Each guide rail on our linear axis is screwed down through a T-slot in an aluminium beam, and something in that slot has to take the screws. There are fifteen M6 screws per rail at 60 pitch, centred on the beam's length, and each clamps with about 9 kN.

Measured down from the underside of the slot's lips: the opening above is 10.6 wide. The chamber is 20 wide for the first 4.5, then narrows at 45 degrees to 11 at its floor, 9 down. The screw tips reach 8 down. The slot is 864 long and gets closed by plates at both ends. The part goes in from the end, before the rail, in a dry workshop. Two rails per axis make 400 a year.

Fifteen loose nuts per rail would each have to be lined up under a hole. One bar with all the threads at 60 pitch is lined up once. At 400 a year it is sawn from bright flat C45, drilled and tapped in a jig, and zinc plated.

The bar is 16 x 6. Six millimetres of steel gives each M6 screw a full diameter of thread, and the tip comes 2 out below. At 16 wide it bears 2.7 on each lip. Counting only 10 of length on each side of a screw, 9 kN rests on 2 × 2.7 × 20 = 108 mm², or 83 MPa on the aluminium.

The same width lets its lower edges rest on the chamber's slopes only 0.5 below the clamped position, so the screws find their threads. It is 860 long, 2 short of the plates at each end.

The part in build123d (millimetres):

```python
"""Nut strip."""

from build123d import *

STROKE = 500
DRIVE_T = 25
BUMPER_L = 20
CAR_L = 320
FAR_X = DRIVE_T + 2 * BUMPER_L + CAR_L + STROKE  # the far plate's inner face above the beam; both plates are cut back 2 where they close the slot
RAIL_L = FAR_X - DRIVE_T - 1
RAIL_PITCH = 60
RAIL_SCREWS = int(RAIL_L // RAIL_PITCH) + 1
STRIP_L, STRIP_W, STRIP_T = RAIL_L + 1, 16, 6
DOWN = (Align.CENTER, Align.CENTER, Align.MAX)

with BuildPart() as strip:
    Box(STRIP_L, STRIP_W, STRIP_T, align=DOWN)
    with GridLocations(RAIL_PITCH, 1, RAIL_SCREWS, 1):
        Hole(6 / 2)

result = strip.part
```
